A small circuit board has to be held on the flat plastic deck of a fighting robot, insulated and cushioned. Datum: one corner of the board, x along its 23 mm side, y along its 25 mm side.

- The board's underside sits 1 mm above the deck.
- Soldered joints stick out underneath: power leads at (18, 9) and (18, 13.2), signal leads at (21, 9.6), (21, 13.2) and (21, 16.8). Nothing may press on them.
- The board weighs up to 5 g and sees hits of 200 times gravity. A plug is pushed in from above.
- There is no room for screws or clips.
- One a year, indoors.

Double-sided foam tape, 1 mm thick, does all three jobs: it sticks, insulates and cushions, and its thickness sets the board's height. It is cut to outline on its liner; one piece a year needs no die.

The pad covers the board's full 25 mm width but only 19 mm of its length, so it ends 2 mm short of the signal joints. A notch 3 mm deep and 8 mm wide, centred between the two power joints, gives those about 2 mm all round. Stopping the whole pad short of the power joints would lose another 17 mm of edge beside them, where the foam can still support the board. Corners are rounded 0.5 mm.

About 450 mm² of tape remains. In a hit the board pulls with 0.005 × 200 × 9.81 = 10 N, or 0.02 MPa on the adhesive.

CAD program (CadQuery, mm):

```python
"""Board pad."""

import cadquery as cq

TAPE_T = 1
BOARD_PAD_L, BOARD_PAD_NOTCH = 19, (3, 8)
BOARD_W = 25
POWER_PADS = (18, 13.2), (18, 9)  # plus, minus

notch = (
    cq.Workplane("XY")
    .box(*BOARD_PAD_NOTCH, TAPE_T, centered=(False, True, False))
    .translate((BOARD_PAD_L - BOARD_PAD_NOTCH[0], (POWER_PADS[0][1] + POWER_PADS[1][1]) / 2, 0))
)

pad = (
    cq.Workplane("XY")
    .box(BOARD_PAD_L, BOARD_W, TAPE_T, centered=False)
    .cut(notch)  # clears the power leads' joints
    .edges("|Z")
    .fillet(0.5)
)

result = pad
```
